- First reduction in a toy car's gearbox; five a car, 1,000,000 a year.
- Datum: motor's mounting face z 0, on a fixed 2 mm steel pin.
- Driven by a 9-tooth PA6 pinion, z 2.6 to 9.0, 10.3 mm away, up to 15,000 rpm; about 3.6:1.
- Drives a 34-tooth PA6 gear, z 6.3 to 9.3, 11.05 mm away; 3.4:1. All teeth are module 0.5, pinions shifted +0.3 and wheels -0.3.
- Also 11.05 mm away is the output gear, 8.9 mm in radius at z 10 to 14.3, on a 3.5 mm axle; they must not touch.
- Stops: a boss at z 2.8 and the case at z 14.6. The case leaves a radius of 9.3 round the pin.
- Torque 8 mN m driving, about 70 mN m for an instant in a crash.

Wheel and pinion are moulded as one in acetal, between two PA6 partners. The ratios give 32 and 10 teeth. The wheel's face is 2.4 mm, enough for the lightest mesh; the pinion is 3.8 mm long and overlaps its partner at both ends. A crash puts 70 / 2.5 = 28 N on a pinion tooth, so its roots are rounded to 0.25 mm.

Beyond the pinion the output gear leaves only 2.15 mm from the pin's axis. A plain shank, 3.45 mm across at its end, passes there. It carries no torque and just spaces the gear off the case. At the other end a ring runs on the boss, so the gear floats by about 0.3 mm between its stops.

The bore is 2.15 mm on the 2 mm pin. The wheel is hollowed from both faces to a 1.4 mm web, to keep the section even and the gear round.

CAD program (CadQuery, mm):

```python
"""First gear."""

import math
import cadquery as cq


def tan(degrees):
    return math.tan(math.radians(degrees))


def polar(radius, degrees):
    return radius * math.cos(math.radians(degrees)), radius * math.sin(math.radians(degrees))


THIN = 1.5
DRAFT = 1
MODULE = 0.5
FIRST_TEETH = 32
PINION_TEETH = 10
SHIFT = 0.3
WHEEL_ADDENDUM = 1.1
DEEP_ROOT = 1.3
WHEEL_ROOT_R = 0.3
PINION_ROOT_R = 0.25
GEAR_FROM, GEAR_TO, GEAR_WEB = 3, 14.5, 1.4
FIRST_FACE = 2.4
FIRST_PINION_FACE = 3.8
FIRST_Z = 3.3
GEAR_BORE = 2.15
FIRST_HUB_R = 3.8


def turned(profile):
    """The outline (radius, z) revolved about z."""
    return cq.Workplane("XZ").polyline(profile).close().revolve(360, (0, 0, 0), (0, 1, 0))


def root_fillet(flank, root, root_r):
    """The fillet between the root circle and the lower flank of the tooth on +x:
    the share of the flank it takes, the angle of its end on the root circle, and its middle (radius, angle)."""

    def centre(share):
        along = flank.tangentAt(share)
        return flank.positionAt(share) + cq.Vector(along.y, -along.x, 0).normalized() * root_r

    low, high = 0.0, 1.0
    for _ in range(50):
        share = (low + high) / 2
        if centre(share).Length < root + root_r:
            low = share
        else:
            high = share
    c = centre(share)
    to_flank, to_root = (flank.positionAt(share) - c).normalized(), (c * -1).normalized()
    middle = c + (to_flank + to_root).normalized() * root_r
    return share, math.degrees(math.atan2(c.y, c.x)), (middle.Length, math.degrees(math.atan2(middle.y, middle.x)))


def teeth(module, count, root_r, shift=0.0, addendum=1.0, thinner=0.02, dedendum=1.25):
    """The outline of an involute gear with a tooth on +x."""
    pitch = module * count / 2
    base, root, tip = polar(pitch, 20)[0], pitch + module * (shift - dedendum), pitch + module * (shift + addendum)
    involute = lambda r: (lambda a: math.tan(a) - a)(math.acos(min(base / r, 1)))
    half = lambda r: math.degrees((module * (math.pi / 2 + 2 * shift * tan(20)) - thinner) / 2 / pitch + involute(pitch) - involute(r))
    radii = [root + (tip - root) * k / 4 for k in range(5)]
    point = lambda r, degrees: cq.Vector(*polar(r, degrees))
    arc = cq.Edge.makeThreePointArc
    share, foot, (middle_r, middle) = root_fillet(cq.Edge.makeSpline([point(r, -half(r)) for r in radii]), root, root_r)
    edges = []
    for k in range(count):
        mid, step = 360 * k / count, 360 / count
        rising = cq.Edge.makeSpline([point(r, mid - half(r)) for r in radii])
        rising = rising.trim(rising.paramAt(share), rising.paramAt(1))
        falling = cq.Edge.makeSpline([point(r, mid + half(r)) for r in radii[::-1]])
        falling = falling.trim(falling.paramAt(0), falling.paramAt(1 - share))
        edges += [
            arc(point(root, mid + foot), point(middle_r, mid + middle), rising.startPoint()),
            rising,
            arc(rising.endPoint(), point(tip, mid), falling.startPoint()),
            falling,
            arc(falling.endPoint(), point(middle_r, mid - middle), point(root, mid - foot)),
            arc(point(root, mid - foot), point(root, mid + step / 2), point(root, mid + step + foot)),
        ]
    return cq.Face.makeFromWires(cq.Wire.assembleEdges(edges))


def spur(module, count, z, face, root_r, shift=0.0, addendum=1.0, thinner=0.02, dedendum=1.25):
    section = teeth(module, count, root_r, shift, addendum, thinner, dedendum)
    solid = cq.Solid.extrudeLinear(section, cq.Vector(0, 0, face))
    return cq.Workplane(obj=solid).translate((0, 0, z))


def gear_wheel(count, z, width, hub_r):
    """A wheel of the gearbox, cored from both faces down to a web."""
    rim, deep = MODULE * count / 2 - 2, (width - GEAR_WEB) / 2
    wheel = spur(MODULE, count, z, width, WHEEL_ROOT_R, -SHIFT, WHEEL_ADDENDUM)
    for face, way in ((z, 1), (z + width, -1)):
        wheel = wheel.cut(turned([(hub_r, face), (rim, face), (rim - 0.2, face + way * deep), (hub_r + 0.2, face + way * deep)]))
    return wheel


pinion_z = FIRST_Z + FIRST_FACE
shaft_z = pinion_z + FIRST_PINION_FACE

pinion = spur(MODULE, PINION_TEETH, pinion_z, FIRST_PINION_FACE, PINION_ROOT_R, SHIFT, dedendum=DEEP_ROOT)
shaft = turned([
    (0, shaft_z),
    (3.45 / 2 + (GEAR_TO - shaft_z) * tan(DRAFT), shaft_z),
    (3.45 / 2, GEAR_TO),
    (0, GEAR_TO),
])
hub = cq.Workplane("XY", origin=(0, 0, GEAR_FROM)).circle(FIRST_HUB_R).extrude(FIRST_Z - GEAR_FROM)

# the bore's idle end has draft
bore = turned([
    (0, GEAR_FROM),
    (GEAR_BORE / 2, GEAR_FROM),
    (GEAR_BORE / 2, GEAR_TO - THIN),
    (GEAR_BORE / 2 + THIN * tan(2 * DRAFT), GEAR_TO),
    (0, GEAR_TO),
])

result = (
    gear_wheel(FIRST_TEETH, FIRST_Z, FIRST_FACE, FIRST_HUB_R)
    .union(pinion)
    .union(shaft)
    .union(hub)
    .cut(bore)
)
```
